Two upright plywood cheeks hold the shoulder motors in a paper figure. Each stands on one narrow tenon, so something must keep them parallel and the right distance apart. The same part centres the torso's shell as it is lowered over them. Datum: midway between the cheeks, at the height of their housings.

- Cheeks: 3 mm thick, with their middles at 17.5 mm to each side.
- Each front edge has a housing 1 mm deep and 10.2 mm high, centred on the datum. The edge is straight for 9 mm above and below it.
- The torso is 43.4 mm wide inside. Its chest lies 0.15 mm in front of the cheeks' edges, so nothing may stand proud of them.
- The part is fitted from the front, after the cheeks.
- Load: a light inward push by hand when an arm is fitted.
- Quantity: 40 a year.

The housing is 1 mm deep and nothing may stand proud, so the part is 1 mm greyboard, laser cut and left flat.

It is a bar 43.1 × 15 mm. Above and below each cheek's position it has a notch 3.2 mm wide and 2.5 mm deep, which leaves a waist 10 mm high. The waist drops into the cheek's housing, while the notches' sides grip the cheek's 3 mm thickness. The two pieces lock across each other, and the spacing of 35 mm comes from the cutting, not from a jig. Each slot has 0.2 mm of play; glue takes that up.

The bar's ends run on past the cheeks to within 0.15 mm of the torso's side walls, which centres the shell. Their corners are chamfered by 0.5 mm, so that the card slides over them without catching.

CAD program (CadQuery, mm):

```python
"""Cradle brace. Housed in the front edges of the two cheeks: it holds them apart and square, and centres the torso on them."""

import cadquery as cq

CARD = 0.3  # shells, about 230 g/m2
GREYBOARD = 1.0  # flat spacers and ribs
PLY = 3.0  # birch plywood, for all that takes a screw
FIT = 0.15  # play on each side where one piece slides into another
SLOT_PLAY = 0.2  # a slot or notch is this much larger than the tab in it
LEAD_IN = 0.5  # chamfer on what goes first into a slot or sleeve
SERVO_UP = 6.8
COLLAR_HEIGHT = 4
COLLAR_TOP = SERVO_UP + COLLAR_HEIGHT
SPLINE_HEIGHT = 3
SPLINE_TOP = COLLAR_TOP + SPLINE_HEIGHT
HUB_WEB = 1.2
HORN_TOP = SPLINE_TOP + HUB_WEB
BODY = 44  # legs and torso are square in plan
INSET = BODY - 2 * CARD - 2 * FIT  # what slides inside them
ARM_X = 34  # middle to an arm's inner side
CRADLE_WIDTH = 2 * (ARM_X - HORN_TOP)  # over its two cheeks; a screwdriver passes down between the servos to the waist horn
CHEEK_X = CRADLE_WIDTH / 2 - PLY / 2
BRACE_HEIGHT = 15
BRACE_WAIST = 10


def tenoned(length, width):
    """A bar along X whose two ends are tabs with a lead-in."""
    return (
        cq.Workplane("XY")
        .box(length, width, GREYBOARD, centered=(True, True, False))
        .edges("|Z")
        .chamfer(LEAD_IN)
    )


notches = (
    cq.Workplane("XY")
    .rarray(2 * CHEEK_X, BRACE_HEIGHT, 2, 2)
    .rect(PLY + SLOT_PLAY, BRACE_HEIGHT - BRACE_WAIST)
    .extrude(GREYBOARD)
)

result = tenoned(INSET, BRACE_HEIGHT).cut(notches)
```
